- Closes the gear case of a robot vacuum's brush roller, and carries the outer ends of its shafts.
- Datum: roller axis at the case's open face; (rearward, up), depth outward.
- Case rim: tangents round circles of radius 13.6 at (0, 0), 14.8 at (−1.0, 28.0) and 14.2 at (−15, 33.4).
- Screw bosses, for 2.2 mm screws: (−24.5, 38.5), (−20.5, 8), (14.5, 13.5).
- Output shaft at (0, 0): shielded ball bearing 4 × 7 × 2.5, inner ring 5 mm outside, starting at the face. Load 17 N when the roller jams.
- Two fixed 2 mm gear pins at (−1.0, 28.0) and (−9.7, 16.6) reach 1.7 mm past the face; up to 30 N on an end.
- Gears end 0.3 mm inside the face.
- A wheel housing stands 4.0 mm outside the face.
- Hair and dust outside, grease inside. 300,000 a year.

With only 4 mm to the wheel housing, a thick plate is out. The cover is a 1.5 mm plate to the case's outline, thickened only where a shaft ends. PA6-GF30 keeps the bearing and pins in place under load.

The bearing needs 2.5 mm of seat, so a boss of 10.4 mm stands 2.1 mm out of the plate, 3.6 mm from the face in all. The seat is 6.96 mm for a light press. A 1.1 mm shoulder stops the bearing; its 5.8 mm hole leaves the turning inner ring free. If this hole went right through, only the bearing's shields would stand between grease and dust; they don't touch the inner ring, so fine dust would get past them. The hole therefore ends 0.3 mm beyond the bearing, and 0.8 mm of material closes it.

Each pin gets a blind hole of 2.04 mm, 1.9 mm deep, in a small boss. At 30 N on 2 × 1.7 mm the pressure is 9 MPa. The holes end in 0.8 mm of material, which keeps grease in and hair out.

The flat inner face leaves the gears their 0.3 mm of play. Seats and pin holes open to that side, so the part needs no slides.

The model, in FreeCAD:

```python
"""Roller gear cover, drawn in its place in the robot: x outward, y rearward, z up.
The roller axis meets the case's open face at (91.6, -32, 19)."""

import math
import FreeCAD as App
import Part
from FreeCAD import Vector

ROLLER_Y = -32
ROLLER_R = 19
OUTER_BEARING = (4, 7, 2.5)
ROLLER_MOTOR = (-47, 52.4)
ROLLER_MODULES, ROLLER_TEETH = (0.5, 0.8), (12, 48, 14, 22, 26)        # pinion, compound gear, idler, output
GEAR_CASE_END = 91.6
GEAR_COVER_SCREWS = [(-56.5, 57.5), (-52.5, 27), (-17.5, 32.5)]
SMALL_CLEAR = 2.5
SMALL_BOSS = 4.6


def sin(a): return math.sin(math.radians(a))


def cos(a): return math.cos(math.radians(a))


def polar(r, a, centre=(0, 0)):
    return centre[0] + r * cos(a), centre[1] + r * sin(a)


def bearing_to(a, b):
    return math.degrees(math.atan2(b[1] - a[1], b[0] - a[0]))


def discs(d, centres, a, b):
    """Cylinders along x from level a to level b, with their centres as (y, z)."""
    return [Part.makeCylinder(d / 2, b - a, Vector(a, y, z), Vector(1, 0, 0)) for y, z in centres]


def belted(x, *circles):
    """Face at level x: circles (centre, radius), counter-clockwise, and the tangents round them."""
    pairs = list(zip(circles, circles[1:] + circles[:1]))
    normals = [bearing_to(a, b) - math.degrees(math.acos((ra - rb) / math.dist(a, b))) for (a, ra), (b, rb) in pairs]
    edges = []
    for k, ((a, ra), (b, rb)) in enumerate(pairs):
        start, span = normals[k - 1], (normals[k] - normals[k - 1]) % 360
        arc = [Vector(x, *polar(ra, start + span * f, a)) for f in (0, 0.5, 1)]
        edges.append(Part.Arc(*arc).toShape())
        edges.append(Part.LineSegment(arc[2], Vector(x, *polar(rb, normals[k], b))).toShape())
    return Part.Face(Part.Wire(edges))


def crossing(a, ra, b, rb):
    """The point ra from a and rb from b, left of the way from a to b."""
    d = math.dist(a, b)
    return polar(ra, bearing_to(a, b) + math.degrees(math.acos((ra * ra + d * d - rb * rb) / (2 * ra * d))), a)


ROLLER_AXIS = (ROLLER_Y, ROLLER_R)
ROLLER_COMPOUND = polar(ROLLER_MODULES[0] * sum(ROLLER_TEETH[:2]) / 2, -21, ROLLER_MOTOR)
ROLLER_IDLER = crossing(ROLLER_AXIS, ROLLER_MODULES[1] * sum(ROLLER_TEETH[3:]) / 2, ROLLER_COMPOUND, ROLLER_MODULES[1] * sum(ROLLER_TEETH[2:4]) / 2)


a, b = GEAR_CASE_END, GEAR_CASE_END + 1.5
outline = belted(a, (ROLLER_AXIS, 13.6), (ROLLER_COMPOUND, 14.8), (ROLLER_MOTOR, 14.2))
cover = outline.extrude(Vector(b - a, 0, 0))
cover = cover.multiFuse(discs(SMALL_BOSS + 0.4, GEAR_COVER_SCREWS, a, b)).removeSplitter()

cover = cover.multiFuse(
    discs(OUTER_BEARING[1] + 3.4, [ROLLER_AXIS], b, a + OUTER_BEARING[2] + 1.1)
    + discs(4.6, [ROLLER_COMPOUND, ROLLER_IDLER], b, b + 1.2)
).removeSplitter()

holes = discs(OUTER_BEARING[1] - 0.04, [ROLLER_AXIS], a, a + OUTER_BEARING[2])
holes += discs(OUTER_BEARING[1] - 1.2, [ROLLER_AXIS], a, a + OUTER_BEARING[2] + 0.3)       # blind, against dust; it clears the inner ring
holes += discs(2.04, [ROLLER_COMPOUND, ROLLER_IDLER], a, b + 0.4)
holes += discs(SMALL_CLEAR, GEAR_COVER_SCREWS, a, b)
for hole in holes:
    cover = cover.cut(hole)

result = cover.removeSplitter()
Part.show(result)
```
